The loaded rack of a carousel autosampler turns on this shaft, which sees 35 N m of tilt and 2.8 N m of torque, slowly, with splashes possible at its upper end. Measured down from its top face, it carries a flange with a 30.05 mm bore, 4 mm deep, held by three M4 screws on radius 9.5 and a 4 mm dowel on radius 10 between two of them; a shaft seal for 30 mm at 11 to 17, just above a 32 mm hole that the shaft passes; a pulley hub at 51 to 65 with an 8 x 7 x 12 key; a 2 mm support ring between that hub and the upper bearing; and 25 mm bearings, 12 wide, at 67 and 103, the lower one preloaded by a wave spring and an M25 x 1.5 locknut that ends at 126. The spindle goes in from above; 1,500 a year.

Stainless 303 bar suits a splashed shaft with a thread, a keyseat and tapped holes, since it cuts freely. All diameters and the thread are turned in one chucking, so both bearing seats share an axis.

The two seats differ on purpose. The upper is 25.01 mm and is pressed into its bearing. The journal below it is 24.99, so the spindle slips through the upper bearing until the last stretch, and the lower bearing can slide under the wave spring's push.

Above, the shaft steps up to 30 mm for seal and flange, and the step bears down on the pulley's hub. The keyseat is 4 mm deep and is the weakest place under tilt: 35 N m on about 1,250 mm³ is 28 MPa, which is low. Its cut runs from a floor 8.5 mm from the axis out to 13 mm. The shaft's surface there is at 12.505, so a cut that stopped at the nominal 12.5 would leave a film 0.005 mm thick and 0.7 mm wide across its mouth. The three M4 threads are 8 mm deep, and the dowel between them lets the flange fit one way only. A 2 mm relief ends the locknut's thread.

The part in CadQuery (millimetres):

```python
"""Spindle. z = 0 is its lower end and z runs up; the top face, from which the brief measures down, is at z = 128.
It is pressed into the upper bearing while a sleeve backs the inner ring. The lower bearing follows, and slides, so that the wave spring can preload both."""

import math
import cadquery as cq

PITCH = {3: 0.5, 4: 0.7, 5: 0.8, 6: 1}


def polar(r, angle):
    return r * math.cos(math.radians(angle)), r * math.sin(math.radians(angle))


DOWEL_D = 4
SPINDLE_D = 25
SPINDLE_NECK = 30
SPINDLE_Z = 11
SPINDLE_TOP = 139
UPPER_BEARING_Z = 60
PULLEY_Z = 66
PULLEY_W = 12
PULLEY_WEB = 4
PULLEY_HUB_Z, SHOULDER_Z = PULLEY_Z + PULLEY_W - PULLEY_WEB, 88
KEY_W = 8
KEY_LENGTH = 12
KEYSEAT_DEPTH = 4
FLANGE_SCREWS = [polar(9.5, 120 * k) for k in range(3)]
FLANGE_DOWEL = polar(10, 60)


def tapped(body, points, m, thread):
    """A blind thread, drilled three pitches deeper."""
    body = body.pushPoints(points).hole(m - PITCH[m], thread + 3 * PITCH[m])
    return body.pushPoints(points).hole(m, thread)


SPINDLE_LENGTH, JOURNAL_LENGTH = SPINDLE_TOP - SPINDLE_Z, SHOULDER_Z - SPINDLE_Z
SPINDLE_THREAD, RELIEF_W, RELIEF_D = 10.5, 2, 22.8  # M25 x 1.5 for the locknut
SLIDE_D, TIGHT_D, SLIDE_LENGTH = SPINDLE_D - 0.01, SPINDLE_D + 0.01, UPPER_BEARING_Z - 1 - SPINDLE_Z  # h6 and k6
KEYSEAT_Z = (PULLEY_HUB_Z + SHOULDER_Z) / 2

r, slide, tight, neck = SPINDLE_D / 2, SLIDE_D / 2, TIGHT_D / 2, SPINDLE_NECK / 2
spindle = (
    cq.Workplane("XZ")
    .polyline([
        (0, 0), (r - 1, 0), (r, 1), (r, SPINDLE_THREAD),
        (RELIEF_D / 2, SPINDLE_THREAD), (RELIEF_D / 2, SPINDLE_THREAD + RELIEF_W),
        (slide, SPINDLE_THREAD + RELIEF_W), (slide, SLIDE_LENGTH),
        (tight, SLIDE_LENGTH + 0.5), (tight, JOURNAL_LENGTH), (neck, JOURNAL_LENGTH),
        (neck, SPINDLE_LENGTH - 1), (neck - 1, SPINDLE_LENGTH), (0, SPINDLE_LENGTH),
    ])
    .close()
    .revolve(360, (0, 0), (0, 1))
)

keyseat = (
    cq.Workplane(cq.Plane((r - KEYSEAT_DEPTH, 0, KEYSEAT_Z - SPINDLE_Z), (0, 0, 1), (1, 0, 0)))
    .slot2D(KEY_LENGTH, KEY_W)
    .extrude(KEYSEAT_DEPTH + 0.5)  # out past the tight seat, whose surface lies 0.005 outside r
)
spindle = spindle.cut(keyseat)

spindle = spindle.copyWorkplane(cq.Workplane("XY", origin=(0, 0, SPINDLE_LENGTH)))
spindle = tapped(spindle, FLANGE_SCREWS, 4, 8)
spindle = spindle.pushPoints([FLANGE_DOWEL]).hole(DOWEL_D, 7)

result = spindle
```
